- Passes the pedalling torque from a tricycle's crank to its front wheel, and centres the wheel on the crank.
- Datum: the crank's axis at the wheel's mid-plane.
- Crank: 10 mm steel rod, straight here, to which the part is fixed for good. Its ends are already bent, on a centre line radius of 15 mm, and the part is threaded on over the bends.
- Wheel: two plastic halves that meet at mid-plane. Each has a pocket 74 mm square and 2 mm deep for this part, and an open passage round the crank, at least 27 mm wide.
- Each half has four round bosses, 36 mm from the axis on the pocket's diagonals. They are 8.1 mm in diameter and reach almost to mid-plane. Four screws through the bosses clamp the halves on this part.
- Torque: 15 Nm, in both directions.
- The part is painted together with the crank, 0.08 mm a side.
- Damp and sand get in.
- Quantity: 20,000 a year.

Plastic cannot be fixed to a 10 mm rod for 15 Nm without a large lever, so this plate spreads the torque out to 36 mm. There it is 417 N, shared by eight boss ends at 52 N each. Over 8.1 x 1.9 mm that is about 3 MPa, light for plastic.

The plate is 4 mm thick and fills both pockets. Painted, it is 4.16 mm, so the halves clamp on it and stay 0.16 mm apart, which does no harm. It is 72 mm square, which leaves 1 mm of room all round, and 10 mm corner radii leave a little over 6 mm of steel outside each hole. The holes are 8.6 mm, so the bosses still enter after painting.

Mild steel S235 welds well to the rod, through a 10.4 mm bore. The rod's bends need 10.2 mm in a plate this thick, so it passes over them, and the weld's bead has room in the halves' passages. The plate is stamped with its holes and outline in one stroke. This keeps the four holes true to the bore. But the bore is 0.4 mm loose on the rod, and would let the plate sit 0.2 mm off centre and about 5° askew. A jig must hold it central and square to the rod while it is welded, so that the wheel runs true.

The part in CadQuery (millimetres):

```python
"""Drive plate."""

import cadquery as cq

DRIVE_W, DRIVE_T, DRIVE_CORNER, DRIVE_BORE, DRIVE_R, DRIVE_HOLE = 72, 4, 10, 10.4, 36, 8.6  # drive plate

result = (
    cq.Workplane("XY")
    .box(DRIVE_W, DRIVE_W, DRIVE_T)
    .edges("|Z")
    .fillet(DRIVE_CORNER)
    .faces(">Z")
    .workplane(origin=(0, 0, 0))
    .hole(DRIVE_BORE)
    .polarArray(DRIVE_R, 45, 360, 4)
    .hole(DRIVE_HOLE)
)
```
